Needed: a one-way valve plate for a damper, 40,000 a year, two in each strut. It lies on a flat port face, which is the datum.

- An inner recess in the face, 14.85 to 20.35 mm across, must stay open to the oil above at all times. Six 2.2 mm ports lead down from it.
- An outer recess, 22.05 to 27.55 mm across and fed by twelve 2.2 mm ports, must be shut against flow from above and open freely from below.
- A 12 mm neck guides the plate. A shoulder 14 mm across stops it, 1.8 mm above the face.
- A light spring, 16.4 mm outside, pushes it down with about 4 N.
- Up to 200 bar acts on it when shut.
- The surrounding bore is 32 mm.
- Hot oil, and one opening with every stroke.

The plate must lift as a whole and still bridge the outer recess under 200 bar. At 0.8 mm thick, the strip over the 2.8 mm recess sees about 0.75 × 20 × (2.8 / 0.8)² = 180 MPa, which is low for spring steel. It leaves 1 mm of lift below the shoulder. The opening at the rim is then π × 29 × 1 = 91 mm², twice the 46 mm² of the twelve ports.

Ten 3 mm windows on a 17.6 mm circle keep the inner recess open. They total 71 mm² against 23 mm² of ports, so the spring can cover part of them.

The 29 mm outside diameter gives 0.7 mm of land on each side of the outer recess and leaves 1.5 mm to the bore. The 12.2 mm hole slides on the neck and is caught by the shoulder. The plate is stamped from hardened strip and tumbled.

The part in CadQuery (millimetres):

```python
"""Check disc."""

import cadquery as cq

INNER_CIRCLE = 17.6
CHECK_DISC_D = 29
CHECK_DISC_T = 0.8
WINDOWS = 10
WINDOW_D = 3
CHECK_NECK_D = 12
CHECK_HOLE = CHECK_NECK_D + 0.2

result = (
    cq.Workplane("XY")
    .circle(CHECK_DISC_D / 2)
    .circle(CHECK_HOLE / 2)
    .polarArray(INNER_CIRCLE / 2, 0, 360, WINDOWS)
    .circle(WINDOW_D / 2)
    .extrude(CHECK_DISC_T)
)
```
